Two straight metal strips line the legs of an A-shaped frame, and this trim piece continues one of them round the top to the middle; an identical piece comes from the other side. Origin: the point where the legs' reference lines meet.

The strips are 8 mm thick and cover distances of 10 to 31.5 mm from those lines. Each ends 0.2 mm below a ray that rises 13.2° above horizontal, and this piece spans from that ray to the vertical. Its back lies in the strips' back plane, against a spacer sleeve 8 mm across at radius 23, halfway round. An M4 screw passes through the sleeve and the frame behind it.

People touch the front, so nothing may stick out or catch a sleeve. It carries no load and stays indoors. 240 a year.

To look like one band with the strips, the piece takes their section: a flat ring segment from radius 10 to 31.5, 8 mm thick. That is a plain plate shape, so it is laser cut from 6061 and painted. Bending a strip edgewise to a 10 mm inner radius would crush it.

The space spans 76.8°. I make the segment 76.0°, so each end stands back by 0.4°. Where the two pieces meet, this leaves a seam of 0.14 mm inside and 0.44 outside, which gives paint and cutting tolerance somewhere to go.

One screw at radius 23, in the middle of the arc, is enough for a piece without load. Its hole is 4.5 mm and countersunk from the front, so the head lies flush and no sleeve catches on it.

A square laser-cut edge can scratch a hand or catch a sleeve. So all edges of the outline, front, back and at the corners, are deburred and rounded to 0.5 mm before painting. At the front face this widens the seam between the two pieces to 1.14 mm inside and 1.44 outside. I ask the strips' designer for the same 0.5 mm on their edges, so that the band stays even.

The part in build123d (millimetres):

```python
"""Arch. Half of the arch, drawn with its middle on +y and its back on z = 0. Turned 38.4 degrees about z, one to each side, two meet in a seam at the crown."""

from build123d import *

LEAN = 13.2
STRIP_IN = 10
STRIP_OUT = 31.5
STRIP_T = 8
STRIP_EDGE_R = 0.5
CROWN_R = 23
CLEAR = {3: 3.4, 4: 4.5, 5: 5.5, 6: 6.6}
SUNK_HEAD = {3: 6.72, 4: 8.96, 5: 11.2, 6: 13.44}
DOWN = (Align.CENTER, Align.CENTER, Align.MAX)
ARCH_HALF = (90 - LEAN) / 2


def sunk(d, depth):
    """At the current places: a clearance hole, countersunk for ISO 10642."""
    Cylinder(CLEAR[d] / 2, depth, align=DOWN, mode=Mode.SUBTRACT)
    Cone(CLEAR[d] / 2, SUNK_HEAD[d] / 2, (SUNK_HEAD[d] - CLEAR[d]) / 2, align=DOWN, mode=Mode.SUBTRACT)


def half_section(points):
    """A turned piece's outline, from (radius, z)."""
    with BuildSketch(Plane.XZ) as section:
        Polygon(*points, align=None)
    return section.sketch


half = ARCH_HALF - 0.4
with BuildPart() as arch:
    revolve(Rot(0, 0, 90 - half) * half_section([(STRIP_IN, 0), (STRIP_OUT, 0), (STRIP_OUT, STRIP_T), (STRIP_IN, STRIP_T)]), Axis.Z, 2 * half)
    fillet(arch.edges(), STRIP_EDGE_R)  # before the hole, whose countersink stays sharp for the screw's head
    with Locations((0, CROWN_R, STRIP_T)):
        sunk(4, STRIP_T)

result = arch.part
```
